Between a humanoid's torso and its chin, two neck drives and their cables would lie open. This part hides them and keeps fingers out.

Heights are from the lower face of a groove in the torso's neck opening:
- The groove is oval, 152.2 mm wide and 114.2 mm deep front to back, and 2.6 mm high. The opening above it is 146.2 × 108.2 mm.
- A drive lies crosswise at 91 mm height; with its bracket it sweeps a radius of 40 mm as the head turns.
- An arm beside this drive carries the head. When the head tips back, the arm reaches 44 mm from the neck's axis at 110 mm height; at full nod it reaches 45 mm at 102 mm height.
- The head turns 70° each way, and about the crosswise drive's axis it nods 40° forward and tips 30° back. Its lower edge rises from 56 mm height at 53 mm in front of the neck's axis to 130 mm at 63 mm behind.
- The head may touch this part but must not be held back by it.
- It stays with the torso and needs no tools to fit.
- 20 a year.

A rigid collar would either leave a wide gap or stop the head from nodding, so this one has to give way. Silicone does that and recovers. It is pressed in a simple mould, the one tool that so few pieces justify.

A lip round the foot, 2.6 mm high and 4 mm proud, sits in the torso's groove, so no screws are needed. From there the tube narrows from 144 to 87 mm in width. That leaves about 41 mm inside to each side of the axis, clear of the drive, and lets the core draw out downward.

The wall is about 2.3 mm at the top. Measured level, it grows to 3.75 mm at the sides of the flared foot, which keeps the true thickness more even where the surface slopes.

The top is cut on a slant, from 64 mm height in front to 110 mm behind, close to the line of the head's edge. At full nod the head presses the rim in; its wear there is to be tested. When the head is turned to the arm's side, the arm presses the rim out by about 2 mm tipped back and 3 mm at full nod, and the same test must cover that.

The tube alone wouldn't keep fingers out. Behind, the head's edge stands about 25 mm off the rim when the head is upright and over 50 mm at full nod; in front, nearly 30 mm opens when the head tips back. So a sleeve of stretch fabric closes the gap. It is bonded round the tube's foot at 10 mm height, with silicone adhesive because other glues hardly stick to silicone, and held to the head's edge with hook-and-loop tape, so that it can't slip off the rim and is fastened by hand. The head's designer is asked for the tape's hook half, a band 10 mm wide bonded round the outside of that edge.

With the head turned 70°, the sleeve must reach 165 mm behind at full nod and 105 mm in front when the head tips back. Between bond and tape it is cut 85 mm long behind and 55 mm in front, from a light fabric that stretches to twice its length, so it reaches 170 and 110 mm. The test must also cover the sleeve's wear and show that it doesn't hold the head back. With the head upright the sleeve spans only about 120 mm behind, and the stretch left over lets a hard push take the fabric in as far as the drive's bracket; the test must show what force that takes.

The model, in build123d:

```python
"""Neck cover. z counts from the floor under the robot: the groove's lower face is at z = 1468.6. The front is toward -y.

The fabric sleeve, bonded round the outside at z = 1478.6, isn't drawn.
"""

import math
from functools import cache
from itertools import accumulate
from build123d import *

X = Vector(1, 0, 0)
Z = Vector(0, 0, 1)
SIDE = (Plane.YZ, X)
PLAN = (Plane.XY, Z)
CUT = Mode.SUBTRACT
FAR = 400


def rounded(*corners):
    """A face through corners (u, v) or (u, v, radius)."""
    ends = []
    for k, (u, v, *r) in enumerate(corners):
        here = Vector(u, v)
        a, b = ((Vector(*corners[j % len(corners)][:2]) - here).normalized() for j in (k - 1, k + 1))
        half, r = math.radians(a.get_angle(b)) / 2, r[0] if r else 0
        ends.append((here + a * (r / math.tan(half)), here + (a + b).normalized() * (r / math.sin(half) - r), here + b * (r / math.tan(half))) if r else (here,))
    edges = []
    for this, following in zip(ends, ends[1:] + ends[:1]):
        edges += [Edge.make_three_point_arc(*this)] if len(this) > 1 else []
        edges += [Edge.make_line(this[-1], following[0])] if (this[-1] - following[0]).length > 1e-6 else []
    return Face(Wire(edges))


def pad(view, sketch, a=-FAR, b=FAR, mode=Mode.ADD):
    """Extrudes a sketch from a to b along its view."""
    extrude(Pos(view[1] * a) * view[0].location * sketch, b - a, dir=view[1], mode=mode)


def pocket(view, sketch, a=-FAR, b=FAR):
    pad(view, sketch, a, b, CUT)


NECK = [(1469, 72, -53, 53, 2), (1476, 71, -53, 53, 2), (1490, 60, -50, 52, 2), (1510, 50, -47, 49, 2), (1535, 45, -45, 46, 2), (1560, 43.5, -45, 45, 2), (1590, 43.5, -45, 45, 2)]
ROW_STEP = 12


def oval(z, half, front, back, full):
    """Poles of a closed spline round an oval row, from the back."""
    want = []
    for k in range(16):
        c, s = math.cos(math.pi / 2 + k * math.pi / 8), math.sin(math.pi / 2 + k * math.pi / 8)
        n = full[s > 0] if isinstance(full, tuple) else full
        r = (abs(c) ** n + abs(s) ** n) ** (-1 / n)
        want.append(Vector(half * r * c, (front + back) / 2 + (back - front) / 2 * r * s, z))
    poles = want
    for _ in range(8):
        poles = [p + w - (poles[k - 1] + p * 4 + poles[(k + 1) % 16]) / 6 for k, (p, w) in enumerate(zip(poles, want))]
    return poles


def faceted(z, *corners, whole=False):
    """Poles of a closed spline round a faceted row, from the back."""
    ring = corners[6:] + corners[:6] if whole else [(-x, y, r) for x, y, r in corners[::-1]] + list(corners)
    poles = []
    for k, (x, y, run) in enumerate(ring):
        here = Vector(x, y, z)
        before, after = (Vector(*ring[j % len(ring)][:2], z) - here for j in (k - 1, k + 1))
        poles += [here + before * min(run / before.length, 0.36), here, here + after * min(run / after.length, 0.36)]
    return poles


def evened(rings, step):
    """Rings at even steps, on curves through the given ones that never overshoot them."""
    flat = [[v for p in ring for v in p] for ring in rings]
    spans = [sum((q - p).length for p, q in zip(a, b)) / len(a) for a, b in zip(rings, rings[1:])]
    rates = [[(v - u) / h for u, v in zip(a, b)] for a, b, h in zip(flat, flat[1:], spans)]
    slopes = [rates[0], *([2 * p * q / (p + q) if p * q > 0 else 0 for p, q in zip(a, b)] for a, b in zip(rates, rates[1:])), rates[-1]]
    starts, count, out = [0, *accumulate(spans)], max(round(sum(spans) / step), 6), []
    for i in range(count + 1):
        s = starts[-1] * i / count
        k = max(j for j in range(len(spans)) if starts[j] <= s)
        t, h = (s - starts[k]) / spans[k], spans[k]
        row = [(1 + 2 * t) * (1 - t) ** 2 * a + t * (1 - t) ** 2 * h * p + t * t * (3 - 2 * t) * b + t * t * (t - 1) * h * q for a, b, p, q in zip(flat[k], flat[k + 1], slopes[k], slopes[k + 1])]
        out.append([Vector(*row[j:j + 3]) for j in range(0, len(row), 3)])
    return out


def skin(rows, wall=0.0, shut=(), step=ROW_STEP, whole=False):
    """The solid through the rows, or with a wall the room inside it. The room runs past each end that isn't shut ("top", "bottom")."""
    rings = evened([faceted(*r, whole=whole) if isinstance(r[1], tuple) else oval(*r) for r in rows], step)
    if wall:
        last, n = len(rings) - 1, len(rings[0])
        inward = lambda i, k: (rings[min(i + 1, last)][k] - rings[max(i - 1, 0)][k]).cross((rings[i][(k + 1) % n] - rings[i][k]).normalized() + (rings[i][k] - rings[i][k - 1]).normalized()).normalized()
        rings = [[p + inward(i, k) * wall for k, p in enumerate(ring)] for i, ring in enumerate(rings)]
        for i, end, way in ((0, "bottom", 1), (-1, "top", -1)):
            z = rows[i][0] + way * (wall if end in shut else -0.5)
            rings[i] = [Vector(p.X, p.Y, z) for p in rings[i]]
    return Solid.make_loft([Wire([Edge.make_bspline(ring, range(len(ring) + 1), 3, periodic=True)]) for ring in rings])


NECK_FOOT, NECK_LIP_Z = (73, -54, 54), (1468.6, 1471.2)


def oval_face(half, front, back):
    with BuildSketch() as sketch:
        with Locations((0, (front + back) / 2)):
            Ellipse(half, (back - front) / 2)
    return sketch.face()


@cache
def neck_body():
    half, front, back = NECK_FOOT
    with BuildPart() as body:
        add(skin(NECK, step=9))
        pad(PLAN, oval_face(half + 3, front - 3, back + 3), *NECK_LIP_Z)
        pocket(SIDE, rounded((-FAR, 1533), (-46, 1533), (36, 1579), (FAR, 1579), (FAR, 1700), (-FAR, 1700)))
    return body.part


@cache
def neck_room():
    return skin([(z - 2 * (k == 0), half - 2.4 - 0.05 * (half - 45), front + 2.4 + 0.05 * (-front - 45), back - 2.4 - 0.05 * (back - 45), n) for k, (z, half, front, back, n) in enumerate(NECK)], step=9)


with BuildPart() as cover:
    add(neck_body())
    add(neck_room(), mode=CUT)

result = cover.part
```
